Over each propeller of a classroom quadcopter sits a removable upper guard, which keeps off walls and a hand laid lightly on top. With zero on the rotor axis where it meets the lower guard, the propeller has a radius of 29 mm, its hub rises to 3.2 mm and its blade tips to 1.3 mm; the lower guard has a 70 mm rim and, every 90°, an eye with a 0.8 × 5 mm slot outside the rim and a 0.8 mm bar beyond it that is 1.8 mm high, with 3.0 mm between two nibs underneath. Pupils open and shut it by hand, air must pass freely, a crash may bend it but should not break it, and 80,000 are needed a year.

Snaps that are opened often, and a web that may bend, suit polypropylene. I injection mould it from the middle of the hub cap, so the plastic runs out evenly along six spokes.

The dome is 10.5 mm high. Spokes 1.5 mm wide have thin ribs inside, 1.9 to 2.2 mm deep in all, and a ring of the same depth lies over the blade tips with more than 5 mm of room. I estimate that the web begins to yield at 4 N and touches the blades at about 6 N, to be tested. Six curved strands divide the windows. The largest still passes an 11 mm disc, so it stops a hand but not a poking finger; closer strands would cost air and mass.

Four lugs clip it on. Each has a hook with a 0.5 mm barb that catches under the eye's bar, and a wedge-shaped key that drops into the slot and lines up the rims. A slide under each lug forms both.

CAD program (build123d, mm):

```python
"""Upper cage. Its four lugs lie on X and Y."""

import math
from build123d import *

DRAFT, BRICK_DRAFT = 1, 0.6
UP = (Align.CENTER, Align.CENTER, Align.MIN)
CAGE_R, RIM_W = 35, 1
RIM_H, CAGE_T = 1.8, 0.9
UPPER_H, UPPER_CROWN, UPPER_RIB = 10.5, 1, (1.9, 2.2)  # height, fall to the shoulder, depth with the rib at hub and shoulder
FLAT_R, SHOULDER_R, FOOT_OUT, FOOT_IN, FOOT_RIB, FOOT_Z = 11, 26.5, 34.9, 33.8, 33, 1
HUB_R, RING_R, STRAND_W, SPOKE_W, SPOKES = 5.8, 27.7, 0.8, 1.5, 6
SPOKE_RIB_W = 0.7
STRAND_R, WEB_FILLET, CROTCH_FILLET = 16, 0.7, 0.3
DIMPLE_D, DIMPLE_H, PIP_D, MARKS = 2.4, 0.2, 1, 3
CLIPS, CLIP_ANGLE = 4, 45
CLIP_W, CLIP_R = 2.8, 37.5
CLIP_BARB = 0.5
CLIP_HEAD = 2
CLIP_KEY = 1
KEY_TIP, KEY_FLANK = 0.25, 0.3  # the key is a wedge, whose tip finds the eye's slot while the barb still rides on the bar
EYE_SLOT_W = 0.8
EYE_BAR = 0.8
SNAP_PLAY, CATCH_PLAY = 0.1, 0.1  # beside a hook, and under its barb
UPPER = (UPPER_H, UPPER_CROWN)


def lean(height, angle=DRAFT):
    return height * math.tan(math.radians(angle))


def dome_line(form, depths, foot):
    """The meridian of a cage half, at depths under its outside at hub and shoulder: flat hub, crown, round shoulder down to the rim."""
    (height, crown), (hub, shoulder) = form, depths
    with BuildLine() as line:
        top = Polyline((0, height - hub), (FLAT_R, height - hub), (SHOULDER_R, height - crown - shoulder))
        TangentArc(top @ 1, (foot, FOOT_Z), tangent=top % 1)
    return line.line


def dome_section(form, rib=None):
    """The section of a cage half's shell; with a rib's depths, that of the rib, which begins within the shell."""
    top, depths, foot = (CAGE_T / 2, rib, FOOT_RIB) if rib else (0, (CAGE_T, CAGE_T), FOOT_IN)
    outside, inside = dome_line(form, (top, top), FOOT_OUT - top), dome_line(form, depths, foot)
    with BuildSketch(Plane.XZ) as section:
        with BuildLine():
            add([outside, inside])
            Line((0, form[0] - top), (0, form[0] - depths[0]))
            Polyline((FOOT_OUT - top, FOOT_Z), (FOOT_OUT - top - 0.2, 0.3), (foot, 0.3), (foot, FOOT_Z))
        make_face()
    return section.sketch


def dome(form, rib=None):
    """The shell from which spokes, rings and strands are cut."""
    section = dome_section(form, rib)
    with BuildPart() as shell:
        revolve(section, axis=Axis.Z)
    return shell.part


def spoke_rib(form, depths, root):
    """The drafted rib inside the spoke at +X of a cage half that stands on z = 0, from the radius root to the rim."""
    height, section = form[0], dome_section(form, depths)
    with BuildPart() as rib:
        extrude(section, amount=SPOKE_W, both=True)
        with BuildSketch(Plane.YZ.offset(root)):
            Trapezoid(SPOKE_RIB_W + 2 * lean(height, BRICK_DRAFT), height, 90 - BRICK_DRAFT, rotation=180, align=(Align.CENTER, Align.MAX))
        extrude(amount=CAGE_R - root, mode=Mode.INTERSECT)
    return rib.part


def sector(inner, outer):
    """The room between the spoke on X and the next one."""
    step = 360 / SPOKES
    with BuildSketch() as room:
        Polygon((0, 0), (2 * outer, 0), (2 * outer * math.cos(math.radians(step)), 2 * outer * math.sin(math.radians(step))), align=None)
        Circle(outer, mode=Mode.INTERSECT)
        Circle(inner, mode=Mode.SUBTRACT)
        for angle in (0, step):
            Rectangle(4 * outer, SPOKE_W, rotation=angle, mode=Mode.SUBTRACT)
    return room.sketch


def rounded(outline, radius=WEB_FILLET):
    with BuildSketch() as window:
        add(outline)
        fillet(window.vertices(), radius)
    return window.sketch


def web_windows():
    """The three windows of one sector inside the upper cage's ring; each strand is an arc that crosses a spoke."""
    room = sector(HUB_R, RING_R - STRAND_W / 2)
    centres = PolarLocations(2 * STRAND_R, 2, angular_range=2 * 360 / SPOKES).locations
    with BuildSketch() as star:
        add(room)
        with Locations(centres):
            Circle(STRAND_R + STRAND_W / 2, mode=Mode.SUBTRACT)
        fillet(star.vertices().sort_by_distance((0, 0, 0))[:-1], WEB_FILLET)
        fillet(star.vertices().sort_by_distance((0, 0, 0))[-1], CROTCH_FILLET)
    with BuildSketch() as bays:
        with Locations(centres):
            Circle(STRAND_R - STRAND_W / 2)
        add(room, mode=Mode.INTERSECT)
    return [star.sketch, *(rounded(bay) for bay in bays.faces())]


def rim():
    with BuildPart() as ring:
        Cylinder(CAGE_R, RIM_H, align=UP)
        Cylinder(CAGE_R - RIM_W, RIM_H, align=UP, mode=Mode.SUBTRACT)
    return ring.part


def clip():
    """One lug of the upper cage, on the rim at +X. Its key drops into the lower cage's eye and registers the rims; its hook reaches round the eye and catches under it."""
    root, face, catch = CAGE_R - RIM_W / 2, CAGE_R + EYE_SLOT_W + EYE_BAR + SNAP_PLAY, -RIM_H - CATCH_PLAY
    inner, outer, tip = CAGE_R + SNAP_PLAY / 2, CAGE_R + EYE_SLOT_W - SNAP_PLAY / 2, catch - CLIP_HEAD
    with BuildPart() as hook:
        with BuildSketch(Plane.XZ):
            Polygon((root, 0), (inner, 0), (inner, -CLIP_KEY), (inner + KEY_TIP, -CLIP_KEY), (outer, -KEY_FLANK), (outer, 0),
                    (face, 0), (face, catch), (face - CLIP_BARB, catch), (face - CLIP_BARB, catch - 0.3), (face + 0.15, tip),
                    (CLIP_R - lean(-tip), tip), (CLIP_R, 0), (CLIP_R, RIM_H), (root, RIM_H), align=None)
        extrude(amount=CLIP_W / 2, both=True)
        with BuildSketch(Plane.YZ):
            Polygon((-CLIP_W / 2, RIM_H), (-CLIP_W / 2, 0), (lean(-tip) - CLIP_W / 2, tip), (CLIP_W / 2 - lean(-tip), tip), (CLIP_W / 2, 0), (CLIP_W / 2, RIM_H), align=None)
        extrude(amount=CLIP_R, mode=Mode.INTERSECT)
    return hook.part


def tube(outer, bore, length):
    with BuildPart() as ring:
        Cylinder(outer / 2, length, align=UP)
        Cylinder(bore / 2, length, align=UP, mode=Mode.SUBTRACT)
    return ring.part


shell, ring, hook, rib = dome(UPPER), rim(), clip(), spoke_rib(UPPER, UPPER_RIB, 0)
windows = [*web_windows(), rounded(sector(RING_R + STRAND_W / 2, CAGE_R + 2))]
hoop = tube(2 * RING_R + STRAND_W, 2 * RING_R - STRAND_W, UPPER_H) & dome(UPPER, UPPER_RIB)
with BuildPart() as cage:
    with BuildSketch():
        Circle(CAGE_R + 0.5)
        with PolarLocations(0, SPOKES, -CLIP_ANGLE):
            add(windows, mode=Mode.SUBTRACT)
    extrude(amount=UPPER_H + 1)
    add(shell, mode=Mode.INTERSECT)
    add([ring, hoop])  # the ring over the blade tips is as deep as the ribs
    with PolarLocations(0, SPOKES, -CLIP_ANGLE):
        add(rib)
    with PolarLocations(0, CLIPS):
        add(hook)
    with BuildSketch(Plane.XY.offset(UPPER_H)):  # the gate lies in a dimple
        Circle(DIMPLE_D / 2)
        Circle(PIP_D / 2, mode=Mode.SUBTRACT)
    extrude(amount=-DIMPLE_H, mode=Mode.SUBTRACT)
    with BuildSketch(Plane.XY.offset(UPPER_H)):  # tool marks where strands cross every second spoke
        with PolarLocations(STRAND_R, MARKS, -CLIP_ANGLE):
            Circle(PIP_D / 2)
    extrude(amount=-DIMPLE_H - UPPER_CROWN * (STRAND_R - FLAT_R) / (SHOULDER_R - FLAT_R), mode=Mode.SUBTRACT)

result = cage.part
```
